- Holds the small disc magnet from which a robot joint reads its output angle.
- Datum: the shoulder of a 4 mm rod, z toward the sensor.
- Rod: ends in an M3 stud 4 long, undercut at its root.
- Magnet: 6 diameter, 2.5 thick, bonded. Its outer face must lie at z = 7, which is 1.4 under the sensor chip.
- Up to z = 3 the part sits in the mouth of a turning shaft, 10 diameter, and must not touch it.
- Above that a turning M14 nut surrounds it, and from z = 5.7 a ring magnet of 16 bore, so a tool can reach it only from the end.
- It must unscrew in service and must not draw off the magnet's field.
- 100 a year.

A part that small needs a grip for a socket, so it is turned from 5/16 inch hexagon bar and the flats come free. The bar is 7.94 across flats and 9.17 across corners, which turns clear in the 10 mm mouth by 0.4 mm all round.

Length follows from the sensor gap. The body is 6.5 long with a 6.1 pocket 2 deep, so the magnet sits at z = 4.5, stands 0.5 proud and ends at z = 7. The pocket keeps 0.9 mm of wall at the flats and centres the disc for bonding. Below it the M3 thread runs right through, 4.5 long, so the 4 mm stud stops short of the magnet.

Aluminium 6061-T6 is not magnetic and leaves the field to the chip. After turning, the pieces are only tumbled to take off the burrs.

CAD program (CadQuery, mm):

```python
"""Magnet holder. The rod's shoulder, z = 0 in the brief, lies at z = 82.5 here; z points toward the sensor in both."""

import math
import cadquery as cq

EDGE = 0.3
ROD_STUD = 3
MAGNET = 6
MAGNET_Z = 87
HOLDER_FLATS, HOLDER_ENDS = 7.938, (82.5, 89)  # 5/16 inch hexagon bar; it is screwed onto the rod's shoulder

low, high = HOLDER_ENDS

turned = (
    cq.Workplane("XY", origin=(0, 0, low))
    .circle(1.2 * HOLDER_FLATS / 2)
    .extrude(high - low)
    .edges("%CIRCLE")
    .chamfer(EDGE)
)

result = (
    cq.Workplane("XY", origin=(0, 0, low))
    .polygon(6, HOLDER_FLATS / math.cos(math.pi / 6))
    .extrude(high - low)
    .intersect(turned)
    .faces(">Z")
    .workplane(origin=(0, 0, high))
    .cboreHole(ROD_STUD, MAGNET + 0.1, high - MAGNET_Z)
)
```
